- Flat carrier that tows a cleaning robot's squeegee and lifts it.
- Datum: the upright axis about which it swings, 15° each way. All distances are rearward from it, or sideways from the centreline.
- Two slotted link plates, at 15 to 21 mm each side, take the front edge at 127 mm. Their slots fit a 6 mm sheet.
- Swing stops touch the front edge 100 mm out.
- Lift rope: an M6 eye at 140 mm on the centreline.
- Two castors with M8 stems: 205 mm back, 222 mm out.
- Two hooks, 40 mm wide inside, centred 208 mm out, from 238 to 328 mm back; beyond 295 mm only their slotted sides go on.
- The robot's rear castor sweeps a radius of 84 mm about a fixed point 250 mm back.
- A snag can pull one hook rearward with 670 N.
- Wet floor; 150 a year.

Everything here lies in one plane, so one flat stainless sheet does the job. The link plates' slots call for 6 mm.

The rear castor dictates the shape. I lead the sheet round it as a wide U: a 30 mm deep bar in the middle and two arms that spread to 484 mm. The bar clears the castor by 9 mm when centred, but by less than 1 mm at full swing with the wheel turned forward. I accept that to keep depth in the bar, and it must be tried on the first machine.

A snag at one hook bends the bar beside the link plate: 670 N × 187 mm over 6 × 30² / 6 mm³ gives 140 MPa, below the yield of 304. A shallower bar would buy clearance at the cost of that margin.

Two tongues, 39.8 mm wide, enter the hooks and locate them for welding. The castor holes are 8.5 mm. The front edge stays straight beyond the stops' contact points. Long edges are brushed to 0.3 mm.

The model, in CadQuery:

```python
"""Yoke. Reaches round the rear castor to the two hooks. +y is forward, and the axis of swing stands at x = 0, y = -50."""

from math import cos, radians
import cadquery as cq

SIDES = (-1, 1)
EDGE_BREAK = 0.3  # a radius brushed onto long sheets that a hand meets
LUG_X = 230
HOOD_W = 44
HOOD_T = 2
YOKE_T = 6
YOKE_CASTOR = (222, -255)
TRAIL_LINK = 90
TRAIL_SLOPE = 8
TRAIL_PIVOT_Y = -74
TRAIL_ARM_Y = TRAIL_PIVOT_Y - TRAIL_LINK * cos(radians(TRAIL_SLOPE))
YOKE_FRONT = 14
WINCH_Y = -190


def outline(points, t):
    """A sheet t thick through the points, its corners rounded by a point's third number."""
    sheet = cq.Workplane("XY").polyline([p[:2] for p in points]).close().extrude(t)
    for x, y, *radius in points:
        if radius:
            sheet = sheet.edges(cq.selectors.NearestToPointSelector((x, y, t / 2))).fillet(radius[0])
    return sheet


def mirrored(points):
    """A figure's right half, and its left half after it."""
    return points + [(-p[0], *p[1:]) for p in points[::-1]]


HOOD_Y = (-345, -288)

front, outer, inner = TRAIL_ARM_Y - YOKE_FRONT, LUG_X - HOOD_T - 0.1, LUG_X - HOOD_W + HOOD_T + 0.1
yoke = outline(
    mirrored([
        (120, front, 20), (242, -234, 10), (242, -280, 6), (outer, -280),
        (outer, HOOD_Y[0] + 8), (inner, HOOD_Y[0] + 8), (inner, -280, 15), (110, -207, 30),
    ]),
    YOKE_T,
)
yoke = yoke.faces("|Z").edges().fillet(EDGE_BREAK)
yoke = (
    yoke.faces(">Z").workplane(origin=(0, 0, 0))
    .pushPoints([(s * YOKE_CASTOR[0], YOKE_CASTOR[1]) for s in SIDES])
    .hole(8.5)
)
yoke = yoke.faces(">Z").workplane(origin=(0, 0, 0)).pushPoints([(0, WINCH_Y)]).hole(6)

result = yoke
```
